A drone's flight controller must be kept from the shake of its rotors, which turn at 57 Hz in hover. It will stand on four rubber dampers, and this part joins it to them.

Take the controller's centre as datum. Its case is 62 × 44 mm, weighs 70 g and has two M3 threads in its underside at (±22, 0). The dampers stand at (±38, ±20). Their 6 mm necks button into sheet 1.5 mm thick, and each has a stiffness of 0.4 N/mm upright. The deck lies 10 mm below the part.

There is room for 110 × 62 mm. Keep the sprung mass near 90 g, so that it swings well below the rotor speed. The bay is covered but not sealed. One per aircraft, 50 a year.

The dampers decide the thickness: their necks fit 1.5 mm sheet. The plate is 88 × 56 mm, which leaves 6 mm from the centre of each damper hole to the short edge and 8 mm to the long one.

In 7075-T6 it weighs about 16 g. With the 70 g controller, the four dampers carry roughly 87 g and swing at √(1,600 / 0.087) / 2π = 22 Hz. That is well under the rotors' 57 Hz.

Two 3.4 mm holes take the controller's screws from below, where the 10 mm gap has room for their heads. A 28 × 36 mm window between them takes off about 4 g.

The piece is flat, so one laser cut gives its outline and all its holes. Tumbling rounds the cut edges that the rubber necks bear on, and anodising protects it from damp.

The part in CadQuery (millimetres):

```python
"""Flight controller plate."""

import cadquery as cq

CLEAR = {2.5: 2.9, 3: 3.4, 4: 4.5, 6: 6.6}  # ISO 273, medium
PLATE_T = 1.5
WINDOW_R = 5
FLIGHT_PLATE, DAMPERS = (88, 56), [(x, y) for x in (-38, 38) for y in (-20, 20)]
DAMPER_NECK = 6
UNITS = {"Flight controller": ((0, 0), 44)}  # place on the plate, distance of its two screws


def unit_holes(*names):
    return [(x + s * apart / 2, y) for (x, y), apart in map(UNITS.get, names) for s in (-1, 1)]


def make_flight_plate():
    plate = cq.Workplane("XY").rect(*FLIGHT_PLATE).extrude(PLATE_T).edges("|Z").fillet(6)
    window = cq.Workplane("XY").rect(28, 36).extrude(PLATE_T).edges("|Z").fillet(WINDOW_R)
    return (
        plate.cut(window)
        .faces(">Z")
        .workplane(origin=(0, 0, PLATE_T))
        .pushPoints(DAMPERS)
        .hole(DAMPER_NECK)
        .pushPoints(unit_holes("Flight controller"))
        .hole(CLEAR[3])
    )


result = make_flight_plate()
```
